Each knee hinge of a leg prosthesis hides between a domed leather cover outside and a soft flap inside. Both need something firm to be sewn to, fixed to the back of the upper bar. That is this part.

Take the knee axis as origin, with angles from straight ahead upward. The back of the upper bar lies 5 mm outside the flap's rim, and the cover's rim is level with that back. In the 5 mm between turns the lower bar's head, 14.5 mm in radius. As the knee bends, the lower bar's shaft sweeps everything outside that head except the sector from 14 to 144 degrees. The flap's top edge is 26 mm above the axis, from 13 mm behind it to 25 mm in front. At that height the upper bar runs from 4 to 23 mm in front of the axis.

Cover and flap must fold up for service. The part lies close to the wearer's knee. Make 600 a year.

The space is 5 mm deep, so a single layer of 5 mm sole leather fills it and brings both rims level with their seams. It is firm enough to hold stitches, yet soft beside a knee, and a flat outline can simply be cut from the hide.

The lower bar shapes the underside. An arc of 16 mm radius clears its head by 1.5 mm. The ends stop at 17 and 135 degrees, so the shaft, which reaches 14 degrees with the knee straight and 144 degrees with it fully bent, does not touch them.

The top follows the flap's edge, 26 mm above the axis and 38 mm long. There the welt stands out well behind the upper bar, so a needle can pass through cover, welt and flap without meeting steel. All the sewing is above the hinge, which lets both leathers fold up.

The part in CadQuery (millimetres):

```python
"""Cover welt."""

import math
import cadquery as cq

WELT_T = 5
WELT_BORE_R = 16
WELT_ANGLES = (18, 135)
COVER_R = 23
FLAP = [(-20, -20, 21, 5.5, 2.4), (6, -19, 23, 5.5, 2.4), (16, -16.5, 24, 5, 2.6), (26, -13, 25, 4, 3)]


def polar(r, angle):
    return r * math.cos(math.radians(angle)), r * math.sin(math.radians(angle))


(low, _, low_front, *_), (top, top_rear, top_front, *_) = FLAP[1], FLAP[-1]

welt = (
    cq.Workplane("XY")
    .polyline([
        polar(WELT_BORE_R - 3, WELT_ANGLES[0]),
        (low_front, low + 1),
        (top_front, top),
        (top_rear, top),
        polar(COVER_R, WELT_ANGLES[1]),
        polar(WELT_BORE_R - 3, WELT_ANGLES[1]),
    ])
    .close()
    .extrude(WELT_T)
    .cut(cq.Workplane("XY").circle(WELT_BORE_R).extrude(WELT_T))
)

result = welt
```
